- Holds a small speaker upright on the end of a flat arm behind a moving simulator seat; 100 a year.
- Datum: the arm's top face and the axis of the 6.6 mm hole at its free end. The arm is 25 mm wide and 5 mm thick, and runs back under the speaker.
- Speaker: an 80 mm cube, 84 mm deep, 0.4 kg, with one M6 insert in the middle of its back. Its back stands 15 to 25 mm from the hole's axis.
- The speaker must clear the arm by at least 3 mm.
- When the seat lands on its stops the speaker may see 5 g, about 20 N in any direction.
- Both screws must be reachable with a hex key.

One M6 screw down through the arm and one into the speaker's back call for a plain L. I laser it from 3 mm S355, bend it once and zinc plate it.

The upright hole is 44 mm above the arm. Half the speaker is 40 mm, so 4 mm stays free underneath. The foot points away from the speaker, with its hole 18 mm from the heel, which leaves the screw head in the open. The foot is 30 mm long and the leg 56.5 mm, so the upper hole's centre lies 12.5 mm below the edge.

The width is 25 mm, as on the arm. The weakest section is at the foot's hole, where 18.4 mm of width is left. At worst a 20 N jolt acts 74 mm from there, which is 1.5 Nm. Over 18.4 × 3² / 6 = 27.6 mm³ that is 54 MPa, so 3 mm is ample. The outer corners have a 3 mm radius.

The model, in OpenSCAD:

```openscad
// Speaker angle.

$fn = 96;

SHEET = 3;
SHEET_R = 2.5;
CORNER_R = 3;
ANGLE_W = 25;
ANGLE_LEG = 30;
FAR_HOLE = 18;
CLEAR_6 = 6.6;
SPEAKER_ANGLE_H = 44;

angle_h = max(ANGLE_LEG, SPEAKER_ANGLE_H + ANGLE_W / 2);
eps = 0.1;

function arc(center, r, from, to, steps = $fn / 4) =
    [for (i = [0:steps])
        let (a = from + (to - from) * i / steps)
        center + r * [cos(a), sin(a)]];

// The edge of the bent strip, with ends that run past the outlines.
module strip_section(foot, leg, thickness, radius) {
    outer_r = radius + thickness;
    center = [outer_r, outer_r];
    polygon(concat(
        [[foot + eps, 0]],
        arc(center, outer_r, 270, 180),
        [[0, leg + eps], [thickness, leg + eps]],
        arc(center, radius, 180, 270),
        [[foot + eps, thickness]]
    ));
}

// One leg seen flat: the bend at x = 0, rounded corners at the far end.
module leg_outline(length, width, hole_at, hole) {
    difference() {
        hull() {
            translate([-eps, -width / 2])
                square([1, width]);
            for (side = [-1, 1])
                translate([length - CORNER_R, side * (width / 2 - CORNER_R)])
                    circle(r = CORNER_R);
        }
        translate([hole_at, 0])
            circle(d = hole);
    }
}

// Its foot lies on z = 0, and its upright leg against x = 0.
module bent_angle(foot, leg, width, foot_hole, leg_hole,
                  sheet = SHEET, radius = SHEET_R, hole = CLEAR_6) {
    intersection() {
        rotate([90, 0, 0])
            linear_extrude(width + 2 * eps, center = true)
                strip_section(foot, leg, sheet, radius);

        // foot, from above
        translate([0, 0, -eps])
            linear_extrude(leg + 2 * eps)
                leg_outline(foot, width, foot_hole, hole);

        // upright leg, from the front
        translate([foot + eps, 0, 0])
            rotate([0, -90, 0])
                linear_extrude(foot + 2 * eps)
                    leg_outline(leg, width, leg_hole, hole);
    }
}

bent_angle(ANGLE_LEG, angle_h, ANGLE_W, FAR_HOLE, SPEAKER_ANGLE_H);
```
